This link joins a robot's shoulder to its elbow, on one side only. Datum: shoulder axis and the plane of both reducer outputs. Angles run from rearward toward the elbow.

- Elbow axis: parallel, 570 mm away.
- Shoulder output: 140 mm pilot, 4 mm engagement; six M12 on 100 mm at 12, 128, 160, 192, 308 and 340°; 8 mm pin at 250°.
- Elbow output: 105 mm pilot, 4 mm; six M10 on 70 mm at 0, 108, 144, 180, 288 and 324°; 8 mm pin at 54°.
- Both reducers are greased through their centres.
- Stop blocks, 6 mm inward of the plane: 119 mm from the shoulder at 96°, 94 mm from the elbow at −84°. Each has two M8, 28 mm apart along its path, and a central 10 mm dowel. Loads 25 and 14 kN.
- Peak torques: shoulder 1,020, elbow 410, base 1,150 N m.
- A 36 mm cable sleeve runs inside, an 18 mm line outside.
- Low mass; 400 yearly.

Twisting, bending and an inside cable all favour a closed tube. A356 sand cast round one core gives it in one piece, and the open mouths at both ends are the core's supports.

The section is 83 mm deep and about 130 mm wide at mid-length, with 7 mm walls. Taken as pure torsion, 1,150 N m gives 1,150,000 / (2 × 8,300 × 7) = 10 MPa there. The mouths interrupt the tube, so the flanks grow to 12 to 14 mm and run on round the hubs. Those ends still need a fatigue test.

The mouths also let a wrench reach the hub screws. At the shoulder each M12 must clamp with 1,020 / 0.05 / 6 / 0.15 = 23 kN by friction alone. It bears through a hardened washer on 14 mm of metal.

Bosses 26 mm deep back the stop blocks. Both pilots are milled after ageing, and an M10 × 1 plug hole on each axis admits grease.

The model, in CadQuery:

```python
"""Lower arm. The plane of both reducer outputs is x = -92, and x runs inward; from the shoulder axis (J2), y runs rearward and z toward the elbow axis (J3)."""

import math
import cadquery as cq

ARM_L = 570  # J2 to J3
DRAFT = 1.2
LEAD = 0.5  # lead-in chamfer of seats
CLEAR = {3: 3.4, 4: 4.5, 5: 5.5, 6: 6.6, 8: 9, 10: 11, 12: 13.5, 16: 18}
SINK = {3: 6.5, 4: 8, 5: 10, 6: 11, 8: 15, 10: 17, 12: 20, 16: 32}  # counterbores and spot faces

# The outputs of the cycloidal reducers; pin: angle of the dowel that clocks the link, on the ring of screws
RV_J2 = dict(out_d=140, out=44, out_circle=100, out_screw=12, out_angles=(128, 160, 192, 308, 340, 12), bore=36, pin=250)  # size 40E
RV_J3 = dict(out_d=105, out=34, out_circle=70, out_screw=10, out_angles=(108, 144, 180, 288, 324, 0), bore=32, pin=54)  # size 20E
HUB_PIN = (8, 20)
STOP_PIN = (10, 30)
PIN_GRIP = 0.02
WASHERS = {4: (4.3, 12, 1), 5: (5.3, 15, 1.2), 10: (10.5, 20, 2), 12: (13, 24, 2.5), 16: (17, 30, 3)}
PILOT = 4  # depth of the pilots that centre links on reducers
J2_SEAT = -48
BLOCK = (48, 30)
BLOCK_HOLES = 28
BLOCK_BOSS = 26
J2_STOP_R = 119
J3_STOP_R = 94
STOP_TURN = 6
ARM_FACE = J2_SEAT - RV_J2["out"]
ARM_EDGE, ARM_BACK, ARM_BEVEL = -137, -175, 29
ARM_ROWS = [(90, -53, 98), (180, -34, 106), (280, -24, 107), (380, -22, 103), (480, -32, 91)]  # z, front, rear
ARM_WALLS = [(13, 10, 14, 36), (8, 7.5, 9, 14), (7, 7, 7, 8), (7, 7, 7, 14), (10, 8, 11, 36)]  # at each row: flanks, bevels and back, inner face, radius inside the back
SHOULDER_HUB_R, ELBOW_HUB_R, HUB_RIM, HUB_FLOOR, SCREW_ROOM = 82, 61, -128, -107, 12
HUB_BOW, HUB_WALLS = (14, -14), ((14, 12, 30), (12, 12, 16))  # degrees off the arm's line at which the tube runs into each hub; its flanks, its back and the radius inside that, there
LOW_MOUTH, TOP_MOUTH = (4, 73, 70), (50, -47, 60)  # along the tube from the hub's axis: at the rim, at the arm's back; the radius between rim and slant
HUB_RIB, HUB_RIB_H = (-35, 100, 36), 5  # from the shoulder's well up into the tube, in line with its dowel: from, to, width
BLOCK_SEAT = ARM_FACE + 6
TIE_ROWS, SLEEVE_CLIPS = (135, 315, 495), ((36, 90, 17), (30, 516, 0))  # y and z of the screws that hold the sleeve inside the arm, and how far each clip leans
CLIP_SEAT = 13  # from the arm's back to the pads under those clips
SLEEVE_D = 36
CLIP_W = 12


def polar(r, angle):
    return r * math.cos(math.radians(angle)), r * math.sin(math.radians(angle))


def ring(z, circle, angles):
    """Points (y, z) on a bolt circle about a joint's axis, at given angles."""
    return [(y, z + up) for y, up in (polar(circle / 2, a) for a in angles)]


def bores(x, points, d, depth):
    """Cylinders that run inward from x, at points (y, z)."""
    return cq.Workplane("YZ", origin=(x, 0, 0)).pushPoints(points).circle(d / 2).extrude(depth)


def outline(points):
    """A polygon, its corners rounded by each point's third number."""
    sketch = cq.Sketch().polygon([p[:2] for p in [*points, points[0]]])
    for x, y, r in points:
        if r:
            sketch = sketch.reset().vertices(cq.selectors.NearestToPointSelector((x, y, 0))).fillet(r)
    return sketch.reset()


def stop_frame(z, r, angle):
    """A plane across X whose x points outward from a joint, at an angle from +y toward +z."""
    y, up = polar(r, angle)
    return cq.Plane((BLOCK_SEAT, y, z + up), (0, *polar(1, angle)), (1, 0, 0))


def arm_rear(z):
    a, b = next(((a, b) for a, b in zip(ARM_ROWS, ARM_ROWS[1:]) if z <= b[0]), ARM_ROWS[-2:])
    return round(a[2] + (b[2] - a[2]) * (z - a[0]) / (b[0] - a[0]))


ARM_BLOCKS = [stop_frame(z, r, STOP_TURN + angle) for z, r, angle in ((0, J2_STOP_R, 90), (ARM_L, J3_STOP_R, -90))]
CLIP_PADS = [cq.Plane((ARM_BACK + CLIP_SEAT, y, z), (0, *polar(1, -lean)), (1, 0, 0)) for y, z, lean in SLEEVE_CLIPS]
ARM_HUBS = ((0, RV_J2, SHOULDER_HUB_R), (ARM_L, RV_J3, ELBOW_HUB_R))
ARM_ENDS = [cq.Plane((0, 0, z), (1, 0, 0), (0, *polar(1, 90 - bow))) for (z, _, _), bow in zip(ARM_HUBS, HUB_BOW)]  # square to the tube, through each hub's axis


def arm_corners(walls):
    """Half a section, from the inner face to the back: x, distance in from the tube's side, radius."""
    (flank, back, face, radius), lean = walls, 1.4
    knee, heel = ARM_EDGE + 1.7 * back - 1.4 * flank, ARM_BEVEL + back / 2
    return [(ARM_FACE - face, flank, face / 3), (knee, flank + lean, max(5, radius / 2)), (ARM_BACK + back, heel, radius)]


def arm_section(front, rear, walls):
    """Six sides: the flat inner face, two flanks with draft, two bevels and the back; with walls, the hollow inside them."""
    half = arm_corners(walls)
    return outline([(x, front + y, r) for x, y, r in half] + [(x, rear - y, r) for x, y, r in half[::-1]])


def arm_tube(hollow=False):
    """The bowed tube, or its hollow. At each end its flanks run on round the hub."""
    solid = (0, 0, 0, 5)
    hub_walls = [(flank, back, ARM_FACE - HUB_FLOOR, radius) if hollow else solid for flank, back, radius in HUB_WALLS]
    ends = [arm_section(-r, r, walls).moved(plane.location) for plane, (_, _, r), walls in zip(ARM_ENDS, ARM_HUBS, hub_walls)]
    rows = [
        arm_section(front, rear, walls if hollow else solid).moved(cq.Location(cq.Vector(0, 0, z)))
        for (z, front, rear), walls in zip(ARM_ROWS, ARM_WALLS)
    ]
    wires = [face.outerWire() for section in (ends[0], *rows, ends[1]) for face in section]
    tube = cq.Workplane(obj=cq.Solid.makeLoft(wires))
    for plane, (_, _, hub_r), walls, side in zip(ARM_ENDS, ARM_HUBS, hub_walls, (-1, 1)):
        half = arm_corners(walls)
        profile = outline([(x, hub_r - y, r) for x, y, r in half] + [(half[-1][0], 0, 0), (half[0][0], 0, 0)])
        tube = tube.union(cq.Workplane(plane).placeSketch(profile).revolve(180, (0, 0, 0), (side, 0, 0)))
    return tube


def arm_body():
    """The lower arm's outside, before its mouths."""
    body = arm_tube()
    for z, _, r in ARM_HUBS:
        body = body.union(cq.Workplane("YZ", origin=(ARM_FACE, 0, z)).circle(r - 3).extrude(PILOT, taper=DRAFT))
    for block in ARM_BLOCKS:
        body = body.union(
            cq.Workplane(block)
            .workplane(offset=ARM_FACE - BLOCK_SEAT)
            .placeSketch(cq.Sketch().rect(BLOCK[1] + 2, BLOCK[0] + 2).vertices().fillet(3).reset())
            .extrude(BLOCK_SEAT - ARM_FACE, taper=DRAFT)
        )
    return body


def arm_room():
    """The tube's hollow with its bosses, pads and rib, the slanted mouths, which sweep down to the hubs' rims, and the well over the screws of J3."""
    room = arm_tube(hollow=True)
    for plane, (rim, back, radius), past in zip(ARM_ENDS, (LOW_MOUTH, TOP_MOUTH), (-100, 100)):
        beyond = (ARM_BACK + (ARM_BACK - HUB_RIM) / 10, back + (back - rim) / 10)
        mouth = outline([(HUB_RIM, past, 0), (HUB_RIM, rim, radius), (*beyond, 0), (beyond[0], past, 0)])
        room = room.union(
            cq.Workplane(cq.Plane(plane.origin, (1, 0, 0), -plane.yDir)).placeSketch(mouth).extrude(130, both=True)
        )

    pad_start, pad_end = 6 - SLEEVE_D / 2 - 8, 8
    for pad in CLIP_PADS:
        room = room.cut(
            cq.Workplane(pad)
            .center((pad_start + pad_end) / 2, 0)
            .rect(pad_end - pad_start, CLIP_W + 2)
            .extrude(-CLIP_SEAT / 2)
            .edges("|X")
            .fillet(3)
        )

    holes = [polar(RV_J3["out_circle"] / 2, angle) for angle in (*RV_J3["out_angles"], RV_J3["pin"])]
    room = room.union(
        cq.Workplane("YZ", origin=(ARM_BACK - 1, 0, ARM_L))
        .polyline(holes)
        .close()
        .offset2D(SCREW_ROOM)
        .extrude(HUB_RIM - ARM_BACK + 8, taper=DRAFT)
    )

    for block in ARM_BLOCKS:
        room = room.cut(cq.Workplane(block).rect(24, BLOCK[0]).extrude(-BLOCK_BOSS).edges("|X").fillet(10))

    start, end, width = HUB_RIB
    rib = (
        cq.Workplane(cq.Plane((HUB_FLOOR + HUB_RIB_H, 0, 0), (0, *polar(-1, RV_J2["pin"])), (-1, 0, 0)))
        .center((start + end) / 2, 0)
        .slot2D(end - start, width)
        .extrude(2 * HUB_RIB_H, taper=10)
        .faces("<X")
        .edges()
        .fillet(3)
    )
    return room.cut(rib)


arm = arm_body().cut(arm_room())

for z, rv, _ in ARM_HUBS:
    # pilot and gear room
    pilot_r, gear_r = rv["out_d"] / 2, rv["bore"] / 2 + 2
    arm = arm.cut(
        cq.Workplane("XY", origin=(ARM_FACE, 0, z))
        .polyline([
            (-4, 0), (-4, gear_r), (0, gear_r), (0, pilot_r), (PILOT - LEAD, pilot_r),
            (PILOT + LEAD, pilot_r + 2 * LEAD), (PILOT + LEAD, 0),
        ])
        .close()
        .revolve(360, (0, 0, 0), (1, 0, 0))
    )
    # hub screws
    screws = ring(z, rv["out_circle"], rv["out_angles"])
    arm = arm.cut(bores(ARM_BACK, screws, WASHERS[rv["out_screw"]][1] + 1, HUB_FLOOR + 1 - ARM_BACK))
    arm = arm.cut(bores(HUB_FLOOR + 1, screws, CLEAR[rv["out_screw"]], ARM_FACE - HUB_FLOOR))
    # hub dowels
    arm = arm.cut(bores(HUB_FLOOR, ring(z, rv["out_circle"], (rv["pin"],)), HUB_PIN[0] - PIN_GRIP, ARM_FACE - HUB_FLOOR))
    # grease
    arm = arm.cut(bores(ARM_BACK, [(0, z)], SINK[10], HUB_FLOOR + 1 - ARM_BACK))
    arm = arm.cut(bores(HUB_FLOOR + 1, [(0, z)], 10, ARM_FACE - HUB_FLOOR - 4))

# blocks and their dowels
for block in ARM_BLOCKS:
    arm = arm.cut(
        cq.Workplane(block).pushPoints([(0, BLOCK_HOLES / 2), (0, -BLOCK_HOLES / 2)]).circle(8 / 2).extrude(-BLOCK_BOSS)
    )
    arm = arm.cut(cq.Workplane(block).circle((STOP_PIN[0] - PIN_GRIP) / 2).extrude(-(STOP_PIN[1] / 2 + 1)))

# sleeve and ties
arm = arm.cut(bores(ARM_BACK, [(y, z) for y, z, _ in SLEEVE_CLIPS], CLEAR[5], CLIP_SEAT))
arm = arm.cut(bores(ARM_BACK, [(arm_rear(z) - ARM_BEVEL - 16, z) for z in TIE_ROWS], 5, CLIP_SEAT))

result = arm
```
